- Carries a toy's driven wheel outside its gear case and the last gear inside it.
- Positions along the axle, from z 0:
  - greased blind hole in the case, 2.1 mm diameter, bottom at z −0.15, mouth at z 1.85
  - gear, bore 1.98 mm, z 2.0 to 10.2, with a 45° lead-in of 0.3 mm that opens it to 2.58 mm at z 10.2
  - greased hole in the case cover, 2.5 mm diameter, z 10.35 to 13.5
  - wheel, bore 1.98 mm, z 13.65 to 21.0, with the same lead-in at z 13.65 and the tyre's middle at z 17.7
- The gear is fitted first. The cover then slides on over the wheel's end, and the wheel comes last. Both must turn with the axle.
- 28 N up on the tyre when a child presses on the toy; 40 mN m at most; 216 rpm.
- Dry rooms, some dust. 200,000 a year.

The bores of gear and wheel ask for 2 mm ends, so I check these in bending. At the wheel's inner face 28 N acts at 4.05 mm, or 113 N mm. A 2 mm shaft has 0.785 mm³ there, so it sees about 144 MPa, which cold-worked C10C steel bears. The twist adds only 25 MPa.

Gear and wheel are pressed onto 2 mm ends, which are to be knurled for grip from z 2.5 to 9.2 and from z 14.65 to 20.2. The model doesn't have the knurls yet: both its ends are still smooth. The inner tip stays plain, as it turns in the case. A knurl stands above the shaft and would scrape a close 2 mm bearing as the cover slides over it. I therefore upset a collar of 2.4 mm between z 10.11 and 13.74. It runs in the 2.5 mm hole, and the knurled end passes that hole freely.

The collar's two ends also set the places of gear and wheel, with 0.15 mm of play to each side of the cover. Square shoulders at z 10.2 and 13.65 would not: the lead-ins are 2.58 mm wide at the mouth, so a 2.4 mm collar could sink 0.09 mm into each and leave only 0.06 mm of play. The collar therefore reaches 0.09 mm into each lead-in and ends in a 45° cone, which narrows to 2 mm at z 9.91 and 13.94. Cone seats on cone, with the gear's face at z 10.2 and the wheel's at z 13.65. The press must stop there, as more force would spread the hubs. The wheel's 2 mm end now starts 3.76 mm from the load, so its bending stress falls to about 134 MPa. Cold heading forms the collar from 2 mm wire without cutting, which suits this number. The axle is 21 mm long, with 0.2 mm chamfers to start it in the bores.

CAD program (FreeCAD, mm):

```python
"""Axle."""

import FreeCAD as App
import Part
from FreeCAD import Vector

PIN_D = 2  # the axle's two ends
END_PLAY = 0.15
HUB_END = 46
PIN_FOOT = 35.8
AXLE_L = 21
JOURNAL_D = 2.4
LEAD_MOUTH = 2.58  # of the 45° lead-ins in gear and wheel
GEAR_COVER_X = 47.9
GEAR_COVER_T = 1.4
WHEEL_X = GEAR_COVER_X + GEAR_COVER_T + END_PLAY


def turned(profile):
    """Revolves a profile of (radius, z) corners about z."""
    points = [Vector(r, 0, z) for r, z in profile]
    face = Part.Face(Part.makePolygon(points + points[:1]))
    return face.revolve(Vector(0, 0, 0), Vector(0, 0, 1), 360)


def pin_profile(d, length):
    return [(0, 0), (d / 2 - 0.2, 0), (d / 2, 0.2), (d / 2, length - 0.2), (d / 2 - 0.2, length), (0, length)]


JOURNAL = (HUB_END - PIN_FOOT, WHEEL_X - PIN_FOOT)  # the faces of gear and wheel, on either side of the cover
SEAT = [(d / 2, (LEAD_MOUTH - d) / 2) for d in (PIN_D, JOURNAL_D)]  # radius, and depth in a lead-in: the collar's conical ends seat there
AXLE_PROFILE = [
    *pin_profile(PIN_D, AXLE_L)[:3],
    *[(r, JOURNAL[0] - deep) for r, deep in SEAT],
    *[(r, JOURNAL[1] + deep) for r, deep in SEAT[::-1]],
    *pin_profile(PIN_D, AXLE_L)[3:],
]

result = turned(AXLE_PROFILE)
Part.show(result)
```
